Inside a robot's tube, 44.4 mm in bore and 111 long, one chassis holds motors, board and cell; 300 a year. The tube is open at the belly, 52° to each side of straight down, under a cover of 23 mm inner radius. From the middle of the axle (x along it, y rearward, z up), the chassis slides on rails with tops at z = -8.6 and inner edges at y = ±16.8. Two 1 mm wires pass its front edge. The motors, 12 wide and 10 high, lie on the axle from x = ±34.5 to ±58.5 and react 0.057 N m; their clamp's screws are at x = ±45.5, y = ±9.6. End caps screw on at x = ±55.5, y = ±14, z = 0; their spigots reach 3.5 mm into the bore. The board's underside is at z = -3.2, with screws at (±26, -12) and (±11, 17.2). Plugs hang under it at (±25, -1.5) and are pulled by hand from below. The cell, 42 x 25 x 6, lies at z = -19 to -13, on the belly cover and under a foam pad squeezed to 4.4 mm. The belly cover's screws, at x = ±46.5, y = 0, meet it at z = -20.6 and are opened often.

Everything is arranged round a 1.6 mm deck that rests on the rails. Its front edge stops at y = -18.6, which leaves about 1.9 mm to the bore for the wires. With posts and walls on both faces it has no side to print from, so it is made in PA12 powder.

Each motor lies in a cradle with 1.2 mm walls and 0.2 mm of play a side. A low rear wall stops the can and lets the motor's tail pass above it. Lugs at the ends take the caps' screws.

Windows 16 mm wide in the deck, which run on 12.4 mm wide under the motors' tails, give finger and thumb room round the hanging plugs. Below the deck, 1 mm walls stand round the cell, open in the middle of both ends, and stop 1 mm above its lower face, so a hard knock on the cover lands on them. The cover's posts are 7 mm thick and bored for metal inserts, because those screws are opened often. The others cut their own thread.

CAD program (CadQuery, mm):

```python
"""Carrier."""

import cadquery as cq

TUBE_HALF = 55.5
PLAY = 0.2  # a side, between plastic pieces
PILOT_D = 1.7
SPIGOT_L = 3.5
COLLAR_SCREW_Y = 14
RIB_PITCH = 15.5
COVER_SEAT_Z = -20.6
COVER_SCREW_X = [k * RIB_PITCH for k in (-3, 3)]
MOTOR_X, MOTOR_W, MOTOR_H = 58.5, 12, 10
GEARBOX_L, CAN_L, MOTOR_L = 9, 15, 26
DECK_Z, DECK_T, DECK_FRONT, DECK_REAR = -8.6, 1.6, -18.6, 19.6  # the lights' lead passes its front edge
WELL_FROM, WELL_TO, WELL_W = 9, 41, 16  # room for finger and thumb round each plug in the belly
CRADLE_T, CRADLE_TOP = 1.2, 4.2
CLAMP_X = 45.5
CLAMP_Y = 9.6
POST_D, INSERT_POST_D = 4.8, 7
CELL, CELL_Z, BAY_PLAY = (42, 25, 6), -19, 0.4  # a 602540 pouch, and 2 more for its protection board
BOARD_Z = -3.2
BOARD_HOLES = [(-26, -12), (26, -12), (-11, 17.2), (11, 17.2)]

top, nose = DECK_Z + DECK_T, TUBE_HALF - 0.5
back, side = MOTOR_X - GEARBOX_L - CAN_L - 0.1, MOTOR_W / 2 + PLAY
clamp_points = [(CLAMP_X, CLAMP_Y), (CLAMP_X, -CLAMP_Y)]

# one half of the deck, with its motor cradle
well = (
    cq.Workplane(origin=(WELL_FROM, 0, DECK_Z))
    .box(back - 1.6 - WELL_FROM, WELL_W, DECK_T, centered=(False, True, False))
    .edges("|Z")
    .fillet(2)
)
half = (
    cq.Workplane(origin=(0, DECK_FRONT, DECK_Z))
    .box(TUBE_HALF - SPIGOT_L - 0.5, DECK_REAR - DECK_FRONT, DECK_T, centered=False)
    .edges("|Z and >X")
    .chamfer(1)
    .union(
        cq.Workplane(origin=(0, 0, DECK_Z))
        .box(nose, 2 * COLLAR_SCREW_Y + POST_D, DECK_T, centered=(False, True, False))
    )
    .cut(well)
    .union(
        cq.Workplane(origin=(back, 0, top))
        .box(nose - back, 2 * (side + CRADLE_T), CRADLE_TOP - top, centered=(False, True, False))
    )
    .union(
        cq.Workplane(origin=(0, 0, top))
        .pushPoints(clamp_points)
        .circle(POST_D / 2 + 0.2)
        .extrude(CRADLE_TOP - top)
    )
    .cut(
        cq.Workplane(origin=(back, 0, -MOTOR_H / 2))
        .box(MOTOR_L, 2 * side, MOTOR_L, centered=(False, True, False))
    )
    .cut(
        cq.Workplane(origin=(CLAMP_X + 1, 0, top))
        .box(5, 2 * side, 3, centered=(True, True, False))
    )
)
half = (
    half.edges("|X")
    .edges(
        cq.selectors.BoxSelector(
            (back, -side - 0.1, CRADLE_TOP - 0.1), (nose, side + 0.1, CRADLE_TOP + 0.1)
        )
    )
    .chamfer(0.4)
)

# the motor's back stops on this wall
half = half.union(
    cq.Workplane(origin=(back - 1.4, 0, top))
    .box(1.4, 2 * (side + CRADLE_T), 4, centered=(False, True, False))
)

# the finger well runs on under the motor's tail
half = half.cut(
    cq.Workplane(origin=(WELL_TO - MOTOR_L, 0, -MOTOR_H / 2 - MOTOR_H))
    .box(MOTOR_L, 2 * side, MOTOR_H, centered=(False, True, False))
)
half = half.cut(
    cq.Workplane(origin=(0, 0, CRADLE_TOP))
    .pushPoints(clamp_points)
    .circle(PILOT_D / 2)
    .extrude(-6)
)

# lugs for the collar's screws
lugs = (
    cq.Workplane("YZ", origin=(TUBE_HALF, 0, 0))
    .pushPoints([(-COLLAR_SCREW_Y, top / 2), (COLLAR_SCREW_Y, top / 2)])
    .rect(POST_D, -top)
    .extrude(-6)
    .pushPoints([(-COLLAR_SCREW_Y, 0), (COLLAR_SCREW_Y, 0)])
    .circle(POST_D / 2)
    .extrude(-6)
    .pushPoints([(-COLLAR_SCREW_Y, 0), (COLLAR_SCREW_Y, 0)])
    .circle(PILOT_D / 2)
    .cutBlind(-6)
)
half = half.union(lugs)
carrier = half.union(half.mirror("YZ"))

# cell bay, open at both ends; a knock on the cover lands on its walls
bay_x, bay_y = CELL[0] + 2 * BAY_PLAY, CELL[1] + 2 * BAY_PLAY
bay_h = DECK_Z - CELL_Z - 1
bay_plane = cq.Workplane(origin=(0, 0, CELL_Z + 1))
bay = (
    bay_plane.box(bay_x + 2, bay_y + 2, bay_h, centered=(True, True, False))
    .edges("|Z")
    .fillet(1.2)
    .cut(bay_plane.box(bay_x, bay_y, bay_h, centered=(True, True, False)))
    .cut(bay_plane.box(2 * CELL[0], WELL_W + 2, bay_h, centered=(True, True, False)))
)
carrier = carrier.union(bay)

# posts for the cover's inserts and for the board
cover_posts = cq.Workplane(origin=(0, 0, COVER_SEAT_Z)).pushPoints([(x, 0) for x in COVER_SCREW_X])
board_posts = cq.Workplane(origin=(0, 0, BOARD_Z)).pushPoints(BOARD_HOLES)
carrier = (
    carrier.union(cover_posts.circle(INSERT_POST_D / 2).extrude(DECK_Z - COVER_SEAT_Z))
    .cut(
        cq.Workplane(origin=(0, 0, COVER_SEAT_Z))
        .pushPoints([(x, 0) for x in COVER_SCREW_X])
        .circle(1.5)
        .extrude(6)
    )
    .union(board_posts.circle(POST_D / 2).extrude(top - BOARD_Z))
    .cut(
        cq.Workplane(origin=(0, 0, BOARD_Z))
        .pushPoints(BOARD_HOLES)
        .circle(PILOT_D / 2)
        .extrude(-6)
    )
)

result = carrier
```
